A ball launcher's mast is pushed sideways with 25 N, 804 mm above the floor, and this part (4,000 a year) takes that load past a plastic cabinet core into the base. In x/height from the mast's axis and the floor, with depth from the core's middle plane, it lies on core bosses at depth 27.5 with 3.5 mm screws at −110/152, −110/268, 204/256, 196/172 and 60/120, takes M5 mast bolts at −76/285, −56/285 and 40/285, where the skirt of the mast's foot fills the gap to the core from x −88 to 52 and down to height 275, and reaches under the core, whose underside is at height 84, to M6 base screws at x −95, −20, 90 and 190, depth 0. It also carries a circuit board with M3 holes 90 mm square about −46/174 and a sensor with 2.9 mm screws into two more such core bosses at 68.5/243 and 87.5/243, and lets through an 8 mm shaft at 108/243, leads in a 50×36 window at −73/248, and 9 mm cover bosses at −96/114, −108/247, −40/264, 202/242 and 140/120.

The load has to run from an upright face to a horizontal one, so I use one sheet with one fold: steel DC01, 1.9 mm, laser cut and zinc plated. The fold goes under the core, and the base screws clamp it between core and base.

The upright is 336 mm long. Its top is at 272 mm and rises to 294 mm from x −100 to 54, where the mast bolts need metal round them. Those bolts run into clinched nuts, so nobody has to hold a nut inside the cabinet. The board stands on clinched standoffs. The holes for nuts and standoffs are drilled.

The cover bosses get 9.8 mm holes. With 0.4 mm all round, the plate also locates the cover. The base screws get 7 mm holes, which take up the scatter between fold and casting. The five core screws tie the sheet to the core over its whole length.

The model, in FreeCAD:

```python
"""Frame plate, drawn as seen from the side: X forward from the mast's axis, Y up from the floor, Z out from the core's middle plane."""

from math import sin, tan
import FreeCAD as App
import Part
from FreeCAD import Vector

WALL = 2.5
SMALL_CLEAR = 3.4
SHEET = 1.9
BASE_SCREWS = [-95, -20, 90, 190]
BOTTOM = 84
CORE_HALF = 25
ROTOR_X, ROTOR_Z = 108, 243
MAST_BOLTS = [(-76, 285), (-56, 285), (40, 285)]
SKIRT = (-88, 52, 275)
WEB_SCREWS = [(-110, 152), (-110, 268), (204, 256), (196, 172), (60, 120)]  # for the frame plate
COVER_SCREWS = [(-96, 114), (-108, 247), (-40, 264), (202, 242), (140, 120)]
COVER_BOSS = 9
WINDOW_AT = (-73, 248)
WINDOW = (50, 36)
FRAME, FRAME_IN = (-122, 214, 272, 294), CORE_HALF + WALL  # the steel frame plate: rear, front, top, its top under the mast; its inner face
FRAME_OUT, FRAME_FLANGE, FRAME_CORNER, FLANGE_HOLE = FRAME_IN + SHEET, 22, 6, 7
DRIVER_AT = (-46, 174)
DRIVER_HOLES = (90, 90)
INDEX_R = 30
SENSOR_HOLES = 19


def outline(corners):
    """A polygon through (x, y) or (x, y, corner radius)."""
    points = [Vector(c[0], c[1], 0) for c in corners]
    bends = []
    for i, (x, y, *radius) in enumerate(corners):
        corner = points[i]
        if radius:
            r = radius[0]
            back = (points[i - 1] - corner).normalize()
            ahead = (points[(i + 1) % len(points)] - corner).normalize()
            half = back.getAngle(ahead) / 2
            reach = r / tan(half)
            middle = corner + (back + ahead).normalize() * (r / sin(half) - r)
            bends.append((corner + back * reach, middle, corner + ahead * reach))
        else:
            bends.append((corner, None, corner))
    edges = []
    for i, (start, middle, end) in enumerate(bends):
        edges.append(Part.LineSegment(bends[i - 1][2], start).toShape())
        if middle is not None:
            edges.append(Part.Arc(start, middle, end).toShape())
    return Part.Face(Part.Wire(edges))


def pad(size, radius, centre=(0, 0), inset=0.0):
    (x, y), w, h = centre, size[0] / 2 - inset, size[1] / 2 - inset
    r = radius - inset
    return outline([(x - w, y - h, r), (x + w, y - h, r), (x + w, y + h, r), (x - w, y + h, r)])


def corners_of(size):
    return [(sx * size[0] / 2, sy * size[1] / 2) for sx in (-1, 1) for sy in (-1, 1)]


def rise(face, root, tip):
    """A face in XY extruded from root to tip."""
    return face.translated(Vector(0, 0, root)).extrude(Vector(0, 0, tip - root))


def holes(points, d, start, end):
    return [Part.makeCylinder(d / 2, end - start, Vector(x, y, start)) for x, y in points]


FRAME_STANDOFFS = [(DRIVER_AT[0] + x, DRIVER_AT[1] + y) for x, y in corners_of(DRIVER_HOLES)]
INDEX_SCREWS = [(ROTOR_X - INDEX_R + way * SENSOR_HOLES / 2, ROTOR_Z) for way in (-1, 1)]
FRAME_HOLES = [(WEB_SCREWS, 4.2), (COVER_SCREWS, COVER_BOSS + 0.8), (INDEX_SCREWS, SMALL_CLEAR), ([(ROTOR_X, ROTOR_Z)], 16)]
FRAME_DRILLED = [(FRAME_STANDOFFS, 4.2), (MAST_BOLTS, 6.4)]  # for clinched standoffs and nuts


def frame_window():
    return pad(WINDOW, 8, WINDOW_AT, -1)


def frame_plan(low):
    """The upright part, from low up; it rises to the mast's bolts."""
    rear, front, top, crown = FRAME
    shoulder, crest = SKIRT[1] + 2, crown - top
    return outline([(rear, low), (front, low), *[(x, y, FRAME_CORNER) for x, y in ((front, top), (shoulder + crest, top), (shoulder, crown), (rear + crest, crown), (rear, top))]])


rear, front, top, crown = FRAME
under, upright = BOTTOM - SHEET, BOTTOM + 2 * SHEET

# the flange and its bend, drawn with Z across and Y up, run from front to rear
flange = outline([(-FRAME_FLANGE, under), (FRAME_OUT, under, 2 * SHEET), (FRAME_OUT, upright), (FRAME_IN, upright), (FRAME_IN, BOTTOM, SHEET), (-FRAME_FLANGE, BOTTOM)])
flange = flange.extrude(Vector(0, 0, front - rear))
flange.Placement = App.Placement(Vector(front, 0, 0), App.Rotation(Vector(0, 1, 0), -90))

plate = flange.fuse(rise(frame_plan(upright), FRAME_IN, FRAME_OUT)).removeSplitter()

cuts = [rise(frame_window(), FRAME_IN, FRAME_OUT)]
for points, d in FRAME_HOLES + FRAME_DRILLED:
    cuts += holes(points, d, FRAME_IN, FRAME_OUT)
for x in BASE_SCREWS:
    cuts.append(Part.makeCylinder(FLANGE_HOLE / 2, SHEET, Vector(x, under, 0), Vector(0, 1, 0)))

result = plate.cut(cuts).removeSplitter()
Part.show(result)
```
